We need the pinion that starts the upper plate's gear train in a lapping machine. It sits on an upright 21.98 mm shaft, on a collar 30 mm across. Heights count from that collar.

It drives an idler of 30 teeth, module 2, 20° pressure angle, whose teeth run from 0 to 16 and whose axis is 60 mm away. The idler must turn at the shaft's speed, 69.5 rpm.

Another pinion, 96 mm across, rests on ours at height 24 and reaches over the idler without touching it. A fixed housing ends 2 mm below the collar's face.

The shaft's 6 mm wide key stands 2.5 mm out, with straight flanks from 7 to 24. At assembly the shaft rises into the pinion from below, its 21 mm neck first. A jammed plate puts 57 N m on the pinion, with peaks of 85. Grease, 10 to 40 °C. Yearly need: 120.

Equal speed and 60 mm centres ask for 30 teeth of module 2, the same as the idler. They are 16 mm wide like its teeth.

At the 85 N m peak the teeth push with 85/0.03 = 2,830 N. By Lewis's formula that bends a tooth with 2,830 / (16 × 2 × 0.36), or about 250 MPa. So I take C45, hobbed, with the teeth induction hardened against this load and wear, and the bore ground afterwards.

An 8 mm hub above the teeth brings the height to 24 mm. Without it, the 96 mm pinion on top would rub on the idler's face. The hub also lengthens the key's grip to 17 mm: 85/0.011 = 7,700 N on 17 × 2.5 mm is 182 MPa, before the key's edge bevels. At 34 mm across, it leaves 3.2 mm over the keyway.

The bore's mouths are bevelled by 0.8 mm. That is more than the 0.5 mm by which the pinion can sit off centre on the neck, so the seat finds its way in.

The part in CadQuery (millimetres):

```python
"""Core pinion."""

from math import acos, cos, degrees, hypot, pi, radians, sin, tan

import cadquery as cq

KEYS = {22: (6, 6, 3.5)}
KEYWAY_R = 0.5
KEY_PLAY = 0.3
ROOT_R = 0.6
HUB_R = 1
HUB_EDGE = 0.5
CORE_PINION = 30
MODULE, FACE_W, BACKLASH = 2, 16, 0.1
GEAR_PITCH = 24
PINION_BORE, PINION_LEAD, HUB_D = 22, 0.8, 34


def polar(radius, angle):
    return radius * cos(radians(angle)), radius * sin(radians(angle))


def toothed(module, teeth):
    """Involute outline, 20 degrees, with a tooth on +x."""
    pitch, pressure, step = module * teeth / 2, radians(20), 360 / teeth
    base = pitch * cos(pressure)
    outer, inner = pitch + module, pitch - 1.25 * module
    thickness = pi * module / 2 - BACKLASH

    def half(r):
        roll = acos(min(base / r, 1))
        return degrees(thickness / (2 * pitch) + tan(pressure) - pressure - tan(roll) + roll)

    outline = cq.Workplane("XY").moveTo(*polar(outer, -half(outer)))
    for k in range(teeth):
        middle, following = k * step, (k + 1) * step
        outline = (
            outline
            .threePointArc(polar(outer, middle), polar(outer, middle + half(outer)))
            .threePointArc(polar(pitch, middle + half(pitch)), polar(inner, middle + half(inner)))
            .threePointArc(polar(inner, middle + step / 2), polar(inner, following - half(inner)))
            .threePointArc(polar(pitch, following - half(pitch)), polar(outer, following - half(outer)))
        )
    face = cq.Face.makeFromWires(outline.close().val())
    roots = [v for v in face.Vertices() if hypot(v.X, v.Y) < inner + 0.01]
    return face.fillet2D(ROOT_R, roots)


def keyway_size(shaft):
    """How far a hub's keyway reaches from the axis, and its width."""
    width, height, depth = KEYS[shaft]
    return shaft / 2 - depth + height + KEY_PLAY, width


teeth = CORE_PINION
bore = PINION_BORE
hub = GEAR_PITCH - FACE_W
length = FACE_W + hub

gear = cq.Workplane(obj=cq.Solid.extrudeLinear(toothed(MODULE, teeth), cq.Vector(0, 0, FACE_W)))

boss = cq.Workplane("XY").circle(HUB_D / 2).extrude(length).faces(">Z").edges().chamfer(HUB_EDGE)
gear = gear.union(boss)

# The round edge where the hub meets the toothed face
reach = HUB_D / 2 + 1
gear = gear.edges(
    cq.selectors.BoxSelector((-reach, -reach, FACE_W - 1), (reach, reach, FACE_W + 1), boundingbox=True)
).fillet(HUB_R)

# Through bore, with a lead-in at both mouths
r = bore / 2
gear = gear.cut(
    cq.Workplane("XZ")
    .polyline([
        (0, 0),
        (r + PINION_LEAD, 0),
        (r, PINION_LEAD),
        (r, length - PINION_LEAD),
        (r + PINION_LEAD, length),
        (0, length),
    ])
    .close()
    .revolve(360, (0, 0, 0), (0, 1, 0))
)

key_reach, key_width = keyway_size(bore)
gear = gear.cut(
    cq.Workplane("XY")
    .center(key_reach / 2, 0)
    .rect(key_reach, key_width)
    .extrude(length)
    .edges("|Z")
    .fillet(KEYWAY_R)
)

result = gear
```
